On the 12 mm journal of a ball screw, a toothed belt wheel of 56.5 mm diameter is clamped against the inner ring of a sealed 12 x 32 mm bearing, and this part keeps the two apart. The bearing's face is the datum. A fixed housing lip with a 26 mm bore reaches 3 mm from it toward the wheel, which must not rub there. The inner ring is 18 mm across at its face, and the seal outside that must stay free. An M12 x 1 nut at 15 N m clamps the stack with about 6 kN, and everything turns at up to 500 rpm. Quantity: 400 a year.

The length follows from the lip: 4 mm puts the wheel 1 mm clear of it. The 17 mm outside diameter stays on the inner ring, off the seal, and 4.5 mm inside the lip all round.

The bore is 12.1 mm, a free slide on the journal, since the clamping and not the fit holds the ring. Lead-ins of 0.3 mm on all edges keep burrs off the bearing's face. They leave about 85 mm² of end face, so 6 kN makes some 70 MPa, which free-cutting steel takes without trouble. It is turned and parted off from bar, then blackened. Both ends are alike, so it can't go on the wrong way round.

The part in CadQuery (millimetres):

```python
"""Spacer."""

import cadquery as cq

EDGE = 0.5
JOURNAL_D = 12
SPACER_D, SPACER_L = 17, 4


def barrel_shape(d, length, lead=EDGE):
    """A diameter with a lead-in at each end; a negative lead-in for a bore."""
    return [(d - 2 * lead, 0), (d, abs(lead)), (d, length - abs(lead)), (d - 2 * lead, length)]


outside = barrel_shape(SPACER_D, SPACER_L, 0.3)
inside = barrel_shape(JOURNAL_D + 0.1, SPACER_L, -0.3)

result = (
    cq.Workplane("XZ")
    .polyline([(d / 2, z) for d, z in outside + inside[::-1]])
    .close()
    .revolve(360, (0, 0, 0), (0, 1, 0))
)
```
